Along each side of a generator set's skid runs a channel that is open outward. Ribs stand across it, keep its foot and cap apart, and give a lorry driver somewhere to hook a lashing.
- Datum: the floor under the channel's outer edge; u inward, z up.
- Faces to weld to: foot at z 4, web at u 86, cap at z 336, and the cap's lip at u 4, which hangs down to z 225.
- The bends at foot and web and at cap and lip have 4 mm inside radius; a weld runs where cap meets web.
- A hook or strap needs a passage 50 deep and 75 high, reached from outside below the lip.
- Lashing pull: half the set's weight of 15.2 kN, shared by two ribs, so 3.8 kN straight outward.
- Outdoors, road dirt and rain.
- 2,400 a year.

A flat plate does this job, so the rib is laser-cut from 4 mm S235 and needs no fold. It measures 82 × 332 mm and fills the channel from foot to cap and from lip to web.

Three corners are cut off by 6 mm: two clear the 4 mm bend radii and the third clears the weld between cap and web. The fourth stands near the open edge of the foot, where nothing is in the way, and stays square.

The lashing eye is a D, 80 high and 56 deep, open toward the web, which closes it. Its top is at z 160, 65 mm below the lip, so a hook gets in from the side.

That leaves a strip 26 mm wide outside the eye. As a simple beam over 80 mm it carries 3,800 × 80 / 4 = 76,000 N mm on 4 × 26² / 6 = 451 mm³. That is 169 MPa, against a yield of 235.

The model, in build123d:

```python
"""Skid rib. Stiffens the rail; its D-shaped eye, open toward the web, takes a sling hook or a lashing.

Drawn lying flat from the brief's datum: x is u, y is the height above the floor, and the thickness lies astride z = 0.
"""

from build123d import *

SKID_H = 340
SKID_T = 4
RAIL_W = 90
RIB_EYE, RIB_EYE_DEEP, RIB_EYE_Z, RIB_SNIPE = 80, 56, 120, 6
CUT = Mode.SUBTRACT

w, h = RAIL_W - 2 * SKID_T, SKID_H - 2 * SKID_T
with BuildPart() as rib:
    with BuildSketch() as blank:
        with Locations((RAIL_W / 2, SKID_H / 2)):
            Rectangle(w, h)
        chamfer([v for v in blank.vertices() if v.X > RAIL_W / 2 or v.Y > SKID_H / 2], RIB_SNIPE)
        with Locations((RAIL_W - SKID_T, RIB_EYE_Z)):
            SlotOverall(2 * RIB_EYE_DEEP, RIB_EYE, mode=CUT)
    extrude(amount=SKID_T / 2, both=True)

result = rib.part
```
